A robot is lowered straight down onto its charging dock, and this part carries the charge from the dock to a stud under the robot. Datum: the axis of an M3 screw, on the plastic deck where the part is fixed.

- The stud's flat underside comes to rest 12.5 mm above the deck, its centre 23 mm from the screw. It is a stainless hexagon, 12 mm across flats.
- The robot's floor comes down to 6 mm above the deck. The part reaches the stud through a window in it, centred on the stud, 20 mm wide and 30 mm long in the direction from screw to stud.
- Contact force: at least 3 N for a sure contact, at most 6 N so that the robot still settles.
- Current 0.6 A at 29.4 V.
- Two ribs, 1.5 mm high and 7.4 mm apart, stand on either side of the screw to keep the part straight.
- It must not catch the robot as it comes or goes.
- Outdoors, splashed with chlorinated water, and touching stainless steel.
- 40,000 a year.

It has to be spring and conductor in one, so I make it a leaf of phosphor bronze, 0.4 × 7 mm, blanked and bent in one run. Nickel plating brings it close to the stainless stud when both are wet.

The foot lies flat between the ribs and takes the M3 screw in a 3.2 mm hole. From a knee 6.8 mm ahead of the screw the leaf climbs at 38° to a crest under the stud, then turns down for 5 mm, so that no edge can hook the robot. All bends have an inside radius of 2 mm.

The shape drawn is the loaded one. The leaf is bent 7° steeper, so the stud presses the crest down by 2 mm. Over a ramp 20.6 mm long that gives about 4.5 N, between the limits. The stress at the knee is 4.5 × 16.2 / (7 × 0.4² / 6) = 390 MPa, which needs spring-hard strip.

The model, in CadQuery:

```python
"""Dock contact. Leaf spring about its screw, pointing along x"""

import math
import cadquery as cq

WALL = 2.5
SIDES = (-1, 1)


def both(points):
    """The points on the right, and their twins on the left."""
    return [(side * x, *rest) for x, *rest in points for side in SIDES]


RIDE = 28
FLOOR_Z = 16
BALLAST = 6
BOX_Z = FLOOR_Z + WALL + BALLAST
CHARGE_STUDS = both([(45, 8)])
STUD_HEAD_H = 3.5
STUD_SUNK = 1.5
PEDESTAL_Z = 38
CONTACT, CONTACT_W, CONTACT_SCREW_Y, CONTACT_ANGLE, CONTACT_R = 0.4, 7, -15, 38, 2

CONTACT_RISE = RIDE + BOX_Z + STUD_SUNK - STUD_HEAD_H - PEDESTAL_Z
CONTACT_REACH = CHARGE_STUDS[0][1] - CONTACT_SCREW_Y
CONTACT_HEEL = 5
CONTACT_TOE = 5


def contact_line():
    """Corners of the leaf's middle line: heel, knee, crest and toe."""
    slope, r = math.radians(CONTACT_ANGLE), CONTACT_R + CONTACT / 2
    crest = CONTACT_RISE - CONTACT / 2 + r * (1 / math.cos(slope) - 1)
    knee = CONTACT_REACH - (crest - CONTACT / 2) / math.tan(slope)
    return [(-CONTACT_HEEL, CONTACT / 2), (knee, CONTACT / 2), (CONTACT_REACH, crest),
        (CONTACT_REACH + CONTACT_TOE * math.cos(slope), crest - CONTACT_TOE * math.sin(slope))]


def contact_skin(side):
    """Corners of the leaf's upper (1) or lower (-1) skin, heel to toe."""
    slope, t = math.radians(CONTACT_ANGLE), side * CONTACT / 2
    shifts = [(0, t), (-t * math.tan(slope / 2), t), (0, t / math.cos(slope)),
        (t * math.sin(slope), t * math.cos(slope))]
    return [(x + dx, z + dz) for (x, z), (dx, dz) in zip(contact_line(), shifts)]


def bend(corner):
    """Selector of the edge across the leaf at a corner of its skin."""
    x, z = corner
    return cq.selectors.NearestToPointSelector((x, 0, z))


lower, upper = contact_skin(-1), contact_skin(1)

leaf = (
    cq.Workplane("XZ")
    .polyline(lower + upper[::-1])
    .close()
    .extrude(CONTACT_W / 2, both=True)
)

# Insides of the bends first, so the leaf is thick enough for the outsides
for corner, radius in (
    (upper[1], CONTACT_R),
    (lower[2], CONTACT_R),
    (lower[1], CONTACT_R + CONTACT),
    (upper[2], CONTACT_R + CONTACT),
):
    leaf = leaf.edges("|Y").edges(bend(corner)).fillet(radius)

# Screw hole
leaf = leaf.cut(cq.Workplane("XY", origin=(0, 0, -1)).circle(3.2 / 2).extrude(2))

result = leaf
```
